Design the stub axle on which the rear eye of an exoskeleton's hip cylinder swings.

- It stands on the inner face of a 5 mm aluminium lever, over a 5.1 mm hole for an M5 screw.
- The cylinder's eye has an 8 mm bore and is 16 mm wide. Its middle lies 20 mm from the lever's face.
- A 10 mm washer closes the free end.
- Load: 250 N square to the axle, at the eye's middle, in either direction.
- The frame bows under load, so the eye tilts by up to 1 degree and must not bend the cylinder's rod.
- It swings slowly, dry, in workshop dust.
- Ten a year.

The eye must swing and also tilt, so the journal is crowned. It measures 7.85 mm over a 3 mm land in the middle and falls to 7.1 mm at both ends, which lets an 8 mm bore rock by about 3 degrees. At 16.8 mm it leaves the eye 0.8 mm of end play.

Below it, a 12 mm foot, 11.6 mm long, puts the eye's middle at 20 mm. A 5.2 mm bore takes the M5 screw that clamps the post.

At 6 N m the screw pulls with about 6 kN. On a 12 mm foot with a 5.2 mm bore, an edge starts to lift at 6 kN × (12² + 5.2²) / (8 × 12) mm = 11 N m of tilt, against 250 N × 20 mm = 5 N m.

The same 6 kN presses on only 18 mm² at the journal's thin ends, or about 330 MPa. Bending adds 84 MPa at the root. Mild steel would yield, so the post is turned from quenched and tempered 42CrMo4, in one set-up, and blackened.

The model, in FreeCAD:

```python
"""Short post."""

import FreeCAD as App
import Part
from FreeCAD import Vector

BAR = 5
HIP_GAP = 4  # between the plates of a pivot, where its thrust washer lies
BAR_Y = 4  # hip plate and thigh bar
LEVER_Y = BAR_Y + BAR + HIP_GAP
BAND_Y = LEVER_Y + BAR
CYLINDER_Y = 38  # both cylinders lie inboard of the bars, and pass the pivots as the leg straightens
REAR_EYE_W = 16
POST_D = 12
POST_BORE = 5.2
CROWN_D, CROWN_END, CROWN_LAND, CROWN_PLAY = 7.85, 7.1, 3, 0.8  # a rear eye aligns itself on its crowned journal


def turned(profile):
    """A solid about z from its half section (radius, z)."""
    points = [Vector(r, 0, z) for r, z in profile]
    face = Part.Face(Part.makePolygon(points + points[:1]))
    return face.revolve(Vector(0, 0, 0), Vector(0, 0, 1), 360)


journal_length = REAR_EYE_W + CROWN_PLAY
length = CYLINDER_Y - journal_length / 2 - BAND_Y

top = length + journal_length
land = [(CROWN_D / 2, length + (journal_length + side * CROWN_LAND) / 2) for side in (-1, 1)]
journal = [(CROWN_END / 2, length), *land, (CROWN_END / 2, top)]

result = turned([(POST_BORE / 2, 0), (POST_D / 2, 0), (POST_D / 2, length), *journal, (POST_BORE / 2, top)])
Part.show(result)
```
